A 9:1 planetary stage in a hip actuator needs its fixed, internally toothed wheel. Heights count from the housing shoulder that it stands on.

- Housing: bore 54 mm up to 6 mm, then 55 mm. The shoulder's own bore is 48 mm.
- Three 2 mm pins stand in the housing on a 54 mm circle, 120° apart, and reach 2.8 mm high. They must stop the wheel from turning.
- Three planets: 42 teeth, module 0.5, 20°, profile shift -0.3, on a 13.5 mm radius round a sun of 12 teeth. Their teeth lie from 0.7 to 6.7 mm.
- A 45 x 55 x 6 ball bearing starts at 7.2 mm. Its outer ring needs a shoulder here; its inner parts, within 51.6 mm, must stay free.
- Load: 222 N a mesh at peak torque. In a crash into the end stops, 395 N a mesh and 28 N m in all.
- Greased, enclosed. Twenty a year.

The sun's 12 teeth and twice the planets' 42 give 96 teeth. In a crash a tooth carries 395 N on 6 mm of module 0.5, or 132 MPa. Even tripled for the tooth's form that suits quenched and tempered 42CrMo4, so nothing is hardened after cutting and the ring stays round. It is turned from hollow bar and notched, and its teeth are wire-eroded, which needs no broach.

The bore of 46.9 mm leaves 0.2 mm to the planets' roots. Behind the tooth roots 2.5 mm of wall remains, and 1.5 mm at the three notches. These are 2.1 mm wide and 3 mm deep, so the ring drops over its pins without touching their ends.

The outside is 53.98 mm, which leaves room for retaining compound. It shares the load with the pins: 28 N m is 1.0 kN at the seat, about 1.0 MPa on the bond. A collar, 52.4 mm inside and 54.8 mm outside, rises to 7.2 mm and touches only the bearing's outer ring.

The part in CadQuery (millimetres):

```python
"""Ring gear. The housing shoulder that it stands on lies at z = 8.7, and the bearing is above."""

from math import atan2, cos, degrees, pi, radians, sin, tan
import cadquery as cq

SEAM_Z = 24
BACK_BEARING_Z = 15.9
SLIP = 0.02  # the ring gear slides into the housing's bore with this play, with retaining compound
MODULE = 0.5
RING_TEETH = 96
SHIFT = 0.3
BACKLASH = 0.03
RING_SEAT, RING_BORE, RING_Z, RING_W = 54, 46.9, 8.7, 6.8
RING_COLLAR = (52.4, 54.8)
COLLAR_Z = 15
KEYS, KEY_D, KEY_END, KEY_PLAY = 3, 2, 11.7, 0.1  # pins in the housing; the ring gear is turned until its notches drop over them
CHAMFER = 0.4


def polar(radius, angle):
    return radius * cos(radians(angle)), radius * sin(radians(angle))


def involute(teeth, shift, root, tip, thinner):
    """One flank of the tooth on +x, from root to tip, as (radius, degrees)."""
    pressure, pitch = radians(20), MODULE * teeth / 2
    base, half = pitch * cos(pressure), (MODULE * (pi / 2 + 2 * shift * tan(pressure)) - thinner) / (2 * pitch)
    roll = lambda r: (max(r / base, 1) ** 2 - 1) ** 0.5
    radii = [root + (tip - root) * (k / 4) ** 1.5 for k in range(5)]
    return [(r, degrees(half + tan(pressure) - pressure - roll(r) + atan2(roll(r), 1))) for r in radii]


def gear(teeth, flank):
    step = 360 / teeth
    (root, root_angle), (tip, _) = flank[0], flank[-1]
    outline = cq.Workplane("XY").moveTo(*polar(root, -root_angle))
    for k in range(teeth):
        up, down = [polar(r, k * step - a) for r, a in flank], [polar(r, k * step + a) for r, a in flank]
        outline = (
            outline.spline(up[1:], includeCurrent=True)
            .threePointArc(polar(tip, k * step), down[-1])
            .spline(down[-2::-1], includeCurrent=True)
            .threePointArc(polar(root, (k + 0.5) * step), polar(root, (k + 1) * step - root_angle))
        )
    return outline.close()


RING_SPACE = involute(RING_TEETH, -SHIFT, RING_BORE / 2, MODULE * (RING_TEETH / 2 + 1.25 - SHIFT), -BACKLASH)

seat_radius = (RING_SEAT - SLIP) / 2
blank = (
    cq.Workplane("XZ")
    .polyline([
        (0, RING_Z),
        (seat_radius - CHAMFER, RING_Z),
        (seat_radius, RING_Z + CHAMFER),
        (seat_radius, COLLAR_Z),
        (RING_COLLAR[1] / 2, COLLAR_Z),
        (RING_COLLAR[1] / 2, BACK_BEARING_Z),
        (RING_COLLAR[0] / 2, BACK_BEARING_Z),
        (RING_COLLAR[0] / 2, RING_Z + RING_W),
        (0, RING_Z + RING_W),
    ])
    .close()
    .revolve(360, (0, 0, 0), (0, 1, 0))
)
space = gear(RING_TEETH, RING_SPACE).extrude(SEAM_Z).rotate((0, 0, 0), (0, 0, 1), 180 / RING_TEETH)
notches = cq.Workplane("XY").polarArray(RING_SEAT / 2, 0, 360, KEYS).circle((KEY_D + KEY_PLAY) / 2).extrude(KEY_END)

result = blank.cut(space).cut(notches)
```
